This part limits how far a suspension arm can rock. Heights are from the top of the frame's base plate, distances from the vehicle's centre line.

The arm's tail is 15 thick, from 323 to 338, and lies between heights 47 and 72. It has an 8 mm rubber pad below and another above, and must move 11 mm freely each way before it is caught. Small seat plates, 5 thick and 20 wide, centred at 330.5, will be welded to your part to meet the pads. At assembly the tail slides in from the front.

It can be welded to the base plate, to a long rib whose face is at 218 (40 high), and to the skirt at 405.5 (30 high). The tyre turns close ahead, from 345 outward. If a caster drops into a hole or the load tips, the tail presses with up to 4 kN, up or down. Two per vehicle, 400 a year.

The tail must be caught from both sides yet slide in, so the rib is a C that reaches round it from inboard. Its throat runs from height 23 to 96. Less two 5 mm seats, the tail and its pads, that leaves the 11 mm each way.

The worst case is 4 kN upward under the hook. The load lies 26 mm from the middle of the 22 mm upright, so 8 mm plate sees 4,000 x 26 / 645 = 161 MPa in bending and 23 in tension. S355 bears that. Downward load goes through a low ledge straight into the base plate.

The hook ends at 340.5, short of the tyre. The throat's corners have a radius of 4, since the bending is highest beside them. The foot runs the whole way from long rib to skirt, and ties the two together. Everything lies in one plane, so a laser cuts it complete.

CAD program (CadQuery, mm):

```python
"""Stop rib."""

import cadquery as cq

HALF_W = 410
COVER_T = 1.5
BASE_Z = 25
BASE_T = 5
SKIRT_T = 3
FLOOR = BASE_Z + BASE_T
RIB_T = 12
RIB_H = 40
RIB_Y = 212
STOP_RIB_T, HOOK_W, HOOK_R, STOP_SEAT_W, STOP_SEAT_T = 8, 22, 4, 20, 5
WHEEL_D = 200
AXLE_Z = WHEEL_D / 2
ROCKER_Y = 323
ROCKER_T = 15
PAD_T = 8
PAD_GAP = 11
ROCKER_TAIL = (-23, 2)
PAD_Z = (AXLE_Z + ROCKER_TAIL[0] - PAD_T, AXLE_Z + ROCKER_TAIL[1])
STOP_SEAT_Z = (PAD_Z[0] - PAD_GAP - STOP_SEAT_T, PAD_Z[1] + PAD_T + PAD_GAP)

SKIRT_IN = COVER_T + SKIRT_T
BAY_Y = (RIB_Y + RIB_T / 2, HALF_W - SKIRT_IN)  # from a long rib to the skirt

(root, end), tip = BAY_Y, ROCKER_Y + ROCKER_T / 2 + STOP_SEAT_W / 2
throat, low, high = tip - STOP_SEAT_W - HOOK_R - 1, STOP_SEAT_Z[0] - FLOOR, STOP_SEAT_Z[1] + STOP_SEAT_T - FLOOR

rib = (
    cq.Workplane("YZ")
    .polyline([
        (root, 0), (end, 0), (end, low), (throat, low), (throat, high), (tip, high), (tip, high + HOOK_W),
        (throat - HOOK_W, high + HOOK_W), (throat - HOOK_W, RIB_H - 6), (root, RIB_H - 6),
    ])
    .close()
    .extrude(STOP_RIB_T / 2, both=True)
)

for y, z, radius in [
    (throat, low, HOOK_R),
    (throat, high, HOOK_R),
    (tip, high + HOOK_W, 12),
    (throat - HOOK_W, high + HOOK_W, 20),
    (throat - HOOK_W, RIB_H - 6, 10),
]:
    rib = rib.edges(cq.selectors.NearestToPointSelector((0, y, z))).fillet(radius)

result = rib
```
